In an 800/5 A measuring transformer of class 1, this part links busbars through its middle with a secondary of 160 turns, which induces 3.85 V at 50 Hz and full load. It should saturate at no more than five times that voltage, to protect the meter. Centred on the bars' axis, it must leave an opening of at least 218 x 82 mm for the window lining with its ribs and the inner turns. It must stay within 241 x 109 mm outside, so that the outer turns pass between the case's ribs, and within 30 mm along the bars, which leaves room for foam pads squeezed to 3.5 mm at both faces of the coil. The yearly need is 6,000.

Class 1 leaves little room for magnetising current, so the loop has no cut. It is wound from 0.3 mm grain-oriented strip, which keeps the flux along the rolling direction all the way round. The end is spot welded, and the loop is annealed to relieve winding stress, then varnished.

The section is 9 x 30 mm. Flux is 3.85 / (4.44 x 50 x 160 x 270 mm²) = 0.40 T, or 0.41 T with the gaps between layers. Saturation near 1.9 T comes at 4.6 times that. A 10 mm build would push the factor past five, and a thinner one would raise the error.

The opening is 222 x 90 mm and the outside 240 x 108, with 8 mm inner corner radii for the strip to bend round the mandrel. The mean path is about 640 mm. Magnetising is estimated at 5 ampere-turns of 800, still to be tested.

CAD program (CadQuery, mm):

```python
"""Core."""

import cadquery as cq

CORE_W, CORE_H, CORE_R, CORE_BUILD, CORE_STRIP = 222, 90, 8, 9, 30
SEAM = "XZ"


def rounded_block(width, height, radius):
    """A block centred on the bars' axis, y, with its four edges along y rounded."""
    return (
        cq.Workplane(SEAM)
        .rect(width, height)
        .extrude(CORE_STRIP / 2, both=True)
        .edges("|Y")
        .fillet(radius)
    )


def core_ring(skin):
    """The core's outline, grown inward and outward by a skin."""
    out = CORE_BUILD + skin
    outer = rounded_block(CORE_W + 2 * out, CORE_H + 2 * out, CORE_R + out)
    inner = rounded_block(CORE_W - 2 * skin, CORE_H - 2 * skin, CORE_R - skin)
    return outer.cut(inner)


result = core_ring(0)
```
